The part is the body of a robot's driven wheel, joining tyre, gear and bearings. Positions run outward from the gear's inner face.

- Gear ring: 0 to 2.5 mm, bore 15.8 mm. Three 2.7 mm round keyways are centred on a 7 mm radius, with recesses 3.5 mm wide and 0.5 mm deep in the inner face.
- Bearings, 3 × 6 × 2.5 mm: at 0.6–3.1 and 6.6–9.1 mm, with a spacer between their inner rings. Fitting them must not load the balls.
- Axle head: 5.8 mm across, from 9.4 to 11.3 mm.
- Tyre: 21 mm bore, from 3.1 to 11.6 mm, with a lip for a 22.4 mm flange at its inner edge.
- A pinion turns at 0–2.5 mm, beyond a radius of 9.5 mm.
- A fixed wall stands at −0.3 mm. The axle's spacer stands on it, with a 5.6 mm flange that ends at 0.2 mm.
- Nothing but the tyre may pass a radius of 11.25 mm.
- Load 7.3 N at the tyre's middle; torque 13.5 mN m; 3,100 rpm.

Twenty a year.

Tyre, gear and two bearings must share one axis. The rim is printed solid in PETG on its outer face; then both bearing seats are reamed in one jig and the gear's seat is milled true to them.

The inner bearing is pressed into a 5.97 mm seat, against a shoulder. The outer seat is 6.03 mm and 0.2 mm deeper than the bearing needs. That bearing slides in until the spacer stops it and is bonded there, so no axial force passes through the balls.

The gear sits on a 15.9 mm spigot with 0.1 mm grip. Three 2.6 mm pegs key it, and their ends are staked into 3.4 mm heads, flush in the recesses.

Three lens-shaped windows, 7.2 mm deep, save mass. They leave a web behind them, 2.8 mm thick at the spigot and 1.5 mm at its thinnest, 1.3 mm of wall under the tyre and 1.0 mm round the axle head's pocket. The flange, 22.4 mm across, stops the tyre from creeping inward.

The model, in build123d:

```python
"""Rim. z is the distance from the robot's middle, outward; the gear's inner face lies at z = 22.

Before the gear goes on, the pegs stand longer and have no heads.
"""

import math
from build123d import *

ON = (Align.CENTER, Align.CENTER, Align.MIN)
UNDER = (Align.CENTER, Align.CENTER, Align.MAX)
LEAD_IN = 0.3
GEAR_X, GEAR_W = 22, 2.5
BOND_PLAY = 0.03  # in a reamed seat
RIM_D, RIM_OUT = 21, 33.5
FLANGE_D, FLANGE_X, FLANGE_W = 22.4, 24.8, 0.4
SHOULDER_D, SPIGOT_D, SPIGOT_H, HUB_D = 18, 15.8, 1.0, 10
PEG_D, PEG_R, SPOKES = 2.6, 7, 3
WINDOW_OUT, WINDOW_IN, WINDOW_ANGLE, WINDOW_DEPTH = 9.2, 4.3, 53, 7.2
STAKE_D = 3.4
STAKE_H = 0.5
GEAR_GRIP = 0.1
WHEEL_BEARING = (3, 6, 2.5)  # MR63ZZ
INNER_BEARING_X, OUTER_BEARING_X = 22.6, 28.6
BEARING_GRIP = 0.03  # the inner bearing is pressed against its shoulder
BEARING_FLOAT = 0.2  # the outer one slides in as far as the spacer and is bonded there, so that no force passes through the balls
HEAD_POCKET_D, RIM_BORE = 6.6, 5.4
AXLE_X = OUTER_BEARING_X + WHEEL_BEARING[2]


def polar(radius, angle):
    return radius * math.cos(math.radians(angle)), radius * math.sin(math.radians(angle))


def section(*points):
    """A half section (radius, z) to revolve about z."""
    with BuildSketch(Plane.XZ, mode=Mode.PRIVATE) as half:
        with BuildLine():
            Polyline(*points, close=True)
        make_face()
    return half.sketch


staked = True

seat, slip, width = (WHEEL_BEARING[1] - BEARING_GRIP) / 2, (WHEEL_BEARING[1] + BOND_PLAY) / 2, WHEEL_BEARING[2]
gear_face, spigot = GEAR_X + GEAR_W, (SPIGOT_D + GEAR_GRIP) / 2
flange_out, head_floor, outer_floor = FLANGE_X + FLANGE_W, AXLE_X + 0.1, OUTER_BEARING_X - BEARING_FLOAT
with BuildPart() as rim:
    revolve(section((seat + LEAD_IN, GEAR_X), (HUB_D / 2, GEAR_X), (HUB_D / 2, gear_face - SPIGOT_H), (spigot - LEAD_IN, gear_face - SPIGOT_H),
                    (spigot, gear_face - SPIGOT_H + LEAD_IN), (spigot, gear_face), (SHOULDER_D / 2, gear_face), (SHOULDER_D / 2, FLANGE_X),
                    (FLANGE_D / 2, FLANGE_X), (FLANGE_D / 2, flange_out), (RIM_D / 2, flange_out + (FLANGE_D - RIM_D) / 2),
                    (RIM_D / 2, RIM_OUT - LEAD_IN), (RIM_D / 2 - LEAD_IN, RIM_OUT), (HEAD_POCKET_D / 2, RIM_OUT),
                    (HEAD_POCKET_D / 2, head_floor + LEAD_IN), (slip, head_floor), (slip, outer_floor), (RIM_BORE / 2, outer_floor),
                    (RIM_BORE / 2, INNER_BEARING_X + width), (seat, INNER_BEARING_X + width), (seat, GEAR_X + LEAD_IN)), Axis.Z)
    # Pegs that key the gear, and are staked over it
    with Locations((0, 0, GEAR_X)), PolarLocations(PEG_R, SPOKES):
        Cylinder(PEG_D / 2, GEAR_W, align=ON)
        if staked:
            Cylinder(STAKE_D / 2, STAKE_H, align=ON)
        else:
            Cylinder(PEG_D / 2, STAKE_H * ((STAKE_D / PEG_D) ** 2 - 1), align=UNDER)
    # Lens-shaped windows between the spokes
    with BuildSketch(mode=Mode.PRIVATE) as lens:
        with BuildLine():
            ThreePointArc(polar(WINDOW_OUT, -WINDOW_ANGLE), (WINDOW_OUT, 0), polar(WINDOW_OUT, WINDOW_ANGLE))
            ThreePointArc(polar(WINDOW_OUT, -WINDOW_ANGLE), (WINDOW_IN, 0), polar(WINDOW_OUT, WINDOW_ANGLE))
        make_face()
        fillet(lens.vertices(), 0.5)
    with BuildSketch(Plane.XY.offset(RIM_OUT)):
        with PolarLocations(0, SPOKES, 180 / SPOKES):
            add(lens.sketch)
    extrude(amount=-WINDOW_DEPTH, mode=Mode.SUBTRACT)

result = rim.part
```
